The upper contact of a clamped power switch takes 2,360 A rms and about half of 2,200 W to a heat sink, and has to house the gate contact. Depths are from the sink's face. The sink needs a flat-faced round end, 47 mm across, with a centre hole 3.5 mm across and 1.8 to 2.5 mm deep. A 0.5 mm copper lid ring with a 42.4 mm hole joins the contact gas-tight, its upper side at 3.5 mm. At 12 mm a washer, 40.6 mm outside with a 9 mm hole, presses back with 24 kN. On the axis an insulating holder, 6.8 mm across, fills depths of 4.5 to 11.5 mm. Its wire, sleeved to 1.1 mm, leaves radially with its centre line at depths between 5.6 and 9 mm. Opposite the wire, a 2.2 mm wide key reaches in to 17.2 mm radius and up to a depth of 4.7 mm. Annual need: 20,000.

I turn this contact from oxygen-free copper bar, for its conductivity and clean brazing. A 47 mm head, 3.5 mm thick, and a 42 mm boss form a shoulder that takes the lid ring.

From the inner face I sink a 7 mm pocket, 7.5 mm deep, for the holder. Its mouth flares to 9 mm to catch the holder as the lid comes down. One 2.5 mm slot of the same depth, milled right across, takes the wire on one side and the key on the other.

The slot ends 1 mm short of the shoulder, so the seal's land stays whole. Between the pocket and the tip of the centre hole 1.45 mm of copper remains.

The slotted boss keeps about 1,260 mm², or 1.9 A/mm². On the washer the contact is about 1,150 mm², which gives 21 MPa. The end faces are lapped and nickel plated after brazing.

CAD program (CadQuery, mm):

```python
"""Cathode pole."""

from math import radians, tan
import cadquery as cq

POLE_D = 47
POLE_CHAMFER = 0.4
CENTRE_D, CENTRE_DEPTH, CENTRE_SINK, DRILL_POINT = 3.5, 2, 4.5, 118
CATHODE_H, CATHODE_HEAD = 12, 3.5
BOSS_D, BOSS_CHAMFER, SHOULDER_R = 42, 0.3, 0.2
POCKET_D, POCKET_MOUTH, POCKET_DEPTH, SLOT_W = 7, 9, 7.5, 2.5  # room for the gate contact


def pole(height, head):
    """A pole with its outer face on z = 0; the shoulder behind the head takes the braze."""
    point = CENTRE_D / 2 / tan(radians(DRILL_POINT / 2))
    body = (
        cq.Workplane("XY")
        .circle(POLE_D / 2)
        .extrude(head)
        .faces(">Z")
        .workplane()
        .circle(BOSS_D / 2)
        .extrude(height - head)
    )
    body = body.edges("%CIRCLE").edges(cq.selectors.RadiusNthSelector(0)).edges("<Z").fillet(SHOULDER_R)
    body = body.faces("<Z").edges().chamfer(POLE_CHAMFER)
    body = body.faces(">Z").edges().chamfer(BOSS_CHAMFER)
    centre = (
        cq.Workplane("XZ")
        .polyline([
            (0, 0),
            (CENTRE_SINK / 2, 0),
            (CENTRE_D / 2, (CENTRE_SINK - CENTRE_D) / 2),
            (CENTRE_D / 2, CENTRE_DEPTH),
            (0, CENTRE_DEPTH + point),
        ])
        .close()
        .revolve(360, (0, 0, 0), (0, 1, 0))
    )
    return body.cut(centre)


result = (
    pole(CATHODE_H, CATHODE_HEAD)
    .faces(">Z")
    .workplane(origin=(0, 0, 0))
    .cskHole(POCKET_D, POCKET_MOUTH, 90, depth=POCKET_DEPTH)
    .faces(">Z")
    .workplane(origin=(0, 0, 0))
    .rect(POLE_D, SLOT_W)  # one half of the slot takes the gate wire, the other the key
    .cutBlind(-POCKET_DEPTH)
)
```
